Design the right half of the guard round a robot's base. It keeps dirt and hands away from the cables and the stop behind it. It must come off sideways while the column stands above.

Heights are from the floor, angles clockwise from the front, seen from above. The guard lies on a lip of the base that is 438.8 mm in radius at 92 mm height, leans inward by 11° and is 26 mm high. The lip has M6 threads at 22.5°, 82.5° and 142.5°, square to its face, 106 mm up.

Parts inside reach 396 mm radius at 238 mm height. The guard should end near 300 mm, below the turning column. From 150° to the back, cables need everything below 180 mm free. An oil drain at 139°, 187 mm up, must be reached with a key and a tube. The left half meets this one at front and back. We build 400 a year, painted against spray.

The lip sets the form: half a cone that leans in by 11°. I cut it flat by laser from 2 mm DC01, as an arc of about 2.3 m radius, then roll and paint it. A pressing tool wouldn't pay for 400 a year.

The sheet runs from 92.5 to 298 mm height, where its outside radius has shrunk from 441 to 401 mm. At 238 mm its inner face still clears the parts behind by over 10 mm.

From 150° to the back the lower edge steps up to 185 mm, which leaves the cables their way in. Each end stops 0.1° short of the middle plane, 0.8 mm at the bottom, so that the halves don't jam.

Three 6.6 mm holes take the M6 screws. A 25 mm hole in line with the drain lets key and tube through with the guard in place.

The model, in FreeCAD:

```python
"""Right base guard. The floor is z = 0 and the front is +X. Angles run anticlockwise seen from above, against the brief's, so the drain's 139 degrees are 221 here."""

import math
import FreeCAD as App
import Part
from FreeCAD import Vector

Y, Z = Vector(0, 1, 0), Vector(0, 0, 1)
CLEARANCE = {6: 6.6}

GUARD_Z = 92
GUARD_R = 441
GUARD_TOP = 298
GUARD_SLOPE = 11
GUARD_T = 2
A1_FLOOR = 182
A1_DRAIN_ANGLE, A1_DRAIN_Z = 221, A1_FLOOR + 5  # reached through a hole in the guard


def on_guard(angle, z):
    """The place on the guard's outer face."""
    x = GUARD_R - (z - GUARD_Z) * math.tan(math.radians(GUARD_SLOPE))
    turn = App.Placement(Vector(0, 0, 0), App.Rotation(Z, angle))
    return turn * App.Placement(Vector(x, 0, z), App.Rotation(Y, 90 - GUARD_SLOPE))


GUARD_SEAM, GUARD_NOTCH_Z = 0.1, 185  # degrees, height
side, notch_angle = -1, 150  # side, angle of the notch


def rod(d, start, end, place):
    return Part.makeCylinder(d / 2, end - start, place.multVec(Vector(0, 0, start)), place.Rotation.multVec(Z))


low, step = GUARD_Z + 0.5, GUARD_NOTCH_Z
front, notch, back = side * GUARD_SEAM, side * notch_angle, side * (180 - GUARD_SEAM)

walls = []
for angles, z in (((front, notch), low), ((notch, back), step)):
    wall = [on_guard(min(angles), height).multVec(Vector(0, 0, -depth))
            for height, depth in ((z, 0), (GUARD_TOP, 0), (GUARD_TOP, GUARD_T), (z, GUARD_T))]
    face = Part.Face(Part.makePolygon(wall + wall[:1]))
    walls.append(face.revolve(Vector(0, 0, 0), Z, max(angles) - min(angles)))
guard = walls[0].fuse(walls[1])

holes = [rod(CLEARANCE[6], -(GUARD_T + 0.5), 1, on_guard(side * a, GUARD_Z + 14)) for a in (22.5, 82.5, 142.5)]
holes.append(rod(25, -(GUARD_T + 1), 1, on_guard(A1_DRAIN_ANGLE, A1_DRAIN_Z)))

result = guard.cut(holes)
Part.show(result)
```
